The cloth back of a folding chair hangs between two uprights, and this is one of them. It stands against the outer side of the rear leg, a 25 mm round tube, with its axis 25 mm from the leg's.

Heights from the sole of the feet: the leg has holes for 4 mm shanks at 332 and 480 mm, running across the chair. The cloth's pocket covers 586 to 738 mm, has an inside radius of 13.5 mm and is held by one 4 mm blind shank at 596 mm, on the outer face. Stock end plugs have a 2.5 mm head and go 10 mm deep.

A person leaning back puts 165 N rearward and 475 N inward on the post at 662 mm. It is used outdoors, and the chair is carried by hand, so grams count. Yearly need: 100,000.

A straight piece of 25 x 1.5 mm tube in 6061-T6 does the job: sawn, drilled in a jig and anodised. It slips into the pocket with 1 mm to spare all round.

The worst section is at the upper leg hole. The inward pull acts 182 mm above it and gives 86 Nm. The hole lies in the most stressed fibres and cuts the section modulus from 614 to 475 mm³, so the stress is 182 MPa. The rearward push adds 30 Nm at right angles to that, which makes it 189 MPa just beside the hole, against a yield near 240. I drill 4.2 mm and no larger for that reason.

The post runs from 312 to 735 mm. At the top, the plug's head then ends at 737.5 mm, just inside the pocket. At the bottom, 20 mm below the lower hole leaves room for the plug. The two leg holes go through both walls; the 4.1 mm hole for the cloth goes through the outer wall only.

CAD program (FreeCAD, mm):

```python
"""Back post."""

import FreeCAD as App
import Part
from FreeCAD import Vector

TUBE = 25
WALL = 1.5
POST_BOTTOM, POST_TOP = 312, 735
POST_RIVETS = (332, 480)
BAND_RIVET = 596
POST_HOLE = 4.2
BLIND_HOLE = 4.1

X = Vector(1, 0, 0)

base = Vector(0, 0, POST_BOTTOM)
height = POST_TOP - POST_BOTTOM
post = Part.makeCylinder(TUBE / 2, height, base).cut(
    Part.makeCylinder(TUBE / 2 - WALL, height, base)
)
rivet_holes = [
    Part.makeCylinder(POST_HOLE / 2, 2 * TUBE, Vector(-TUBE, 0, z), X)
    for z in POST_RIVETS
]
band_hole = Part.makeCylinder(BLIND_HOLE / 2, TUBE, Vector(0, 0, BAND_RIVET), X)

result = post.cut(rivet_holes + [band_hole])
Part.show(result)
```
